Circuit board of a 36 mm radio robot, lying on top of its cell.
- Rear: a plastic post 1 mm thick has a slot 4 mm wide and 1 mm high, which must hold the board against the charging plug, 5 N on or off. Datum: the middle of the slot, at the post's front face.
- Front: the cell's two leads, 0.5 mm wire at 3.5 mm pitch, come up 15 mm ahead of the datum, centred on it.
- On top: a slide switch 3.2 × 6.7 mm with three pins at 2 mm pitch; a crystal 7.6 × 4.1 mm; a charging header 4 × 2 mm with two 0.5 mm square pins at 2 mm pitch.
- Underneath: two eight-leg chips, 6 × 4.9 mm.
- Solder pads for two motor leads and an aerial at the sides.
- 40 a year.

The plug's force should go into the post and not into the cell's thin leads. So the board grows a tongue at its rear edge, 3.6 mm wide and 1.2 mm long, that passes through the slot. The header's holes sit 1.1 mm from that edge, almost in line with it.

In 0.8 mm FR4 the tongue is strong enough: 5 N at 0.8 mm gives 4 / (3.6 × 0.8² / 6) = 10 MPa. Its root corners are rounded to 0.5 mm, and its tip is chamfered to find the slot.

From front to rear come the cell's leads, the switch, the crystal and the header, which fill 16 mm. The width is 11 mm, which takes the crystal's 7.6 mm crosswise. Holes are 0.7 mm for the leads and 0.8 mm for switch and header; a 0.5 mm square pin measures 0.71 mm over its corners. One front corner is cut off by 2.5 mm.

The model, in FreeCAD:

```python
"""Receiver board. Origin in the middle of the underside, tongue left out; rear toward +y, top toward +z.
The brief's datum, in the slot, lies at about x = 1, y = 8.2, z = 0.5."""

import FreeCAD as App
import Part
from FreeCAD import Vector

LEAD_IN = 0.3
LEAD_PITCH = 3.5
BOARD_W, BOARD_L, BOARD_T = 11, 16, 0.8
BOARD_CORNER = 2.5
TONGUE_W, TONGUE_L, TONGUE_R = 3.6, 1.2, 0.5  # goes through the holder's post
BOARD_X = -1
CELL_PAD_Y, CELL_HOLE = -6.85, 0.7
SWITCH_AT = (3.5, -2.7)
SWITCH_PITCH = 2
SWITCH_HOLE = 0.8
HEADER_AT = (1.5, 6.9)
HEADER_PITCH = 2
HEADER_HOLE = 0.8
CELL_PADS = [(side * LEAD_PITCH / 2 - BOARD_X, CELL_PAD_Y) for side in (1, -1)]
SWITCH_PADS = [(SWITCH_AT[0], SWITCH_AT[1] + k * SWITCH_PITCH) for k in (-1, 0, 1)]
HEADER_PADS = [(HEADER_AT[0] + side * HEADER_PITCH / 2, HEADER_AT[1]) for side in (1, -1)]

right, rear = BOARD_W / 2, BOARD_L / 2
tongue_left, tongue_right = -BOARD_X - TONGUE_W / 2, -BOARD_X + TONGUE_W / 2
tip = rear + TONGUE_L

outline = [
    (-right + BOARD_CORNER, -rear),
    (right, -rear),
    (right, rear),
    (tongue_right, rear),
    (tongue_right, tip - LEAD_IN),
    (tongue_right - LEAD_IN, tip),
    (tongue_left + LEAD_IN, tip),
    (tongue_left, tip - LEAD_IN),
    (tongue_left, rear),
    (-right, rear),
    (-right, -rear + BOARD_CORNER),
]
profile = Part.makePolygon([Vector(x, y, 0) for x, y in outline + outline[:1]])
board = Part.Face(profile).extrude(Vector(0, 0, BOARD_T))

# inner corners at the root of the tongue
roots = [Vector(x, rear, BOARD_T / 2) for x in (tongue_left, tongue_right)]
board = board.makeFillet(
    TONGUE_R,
    [e for e in board.Edges if any(e.CenterOfMass.distanceToPoint(p) < 1e-4 for p in roots)],
)

holes = []
for pads, hole in ((CELL_PADS, CELL_HOLE), (SWITCH_PADS, SWITCH_HOLE), (HEADER_PADS, HEADER_HOLE)):
    for x, y in pads:
        holes.append(Part.makeCylinder(hole / 2, BOARD_T + 2, Vector(x, y, -1)))
board = board.cut(holes)

result = board
Part.show(result)
```
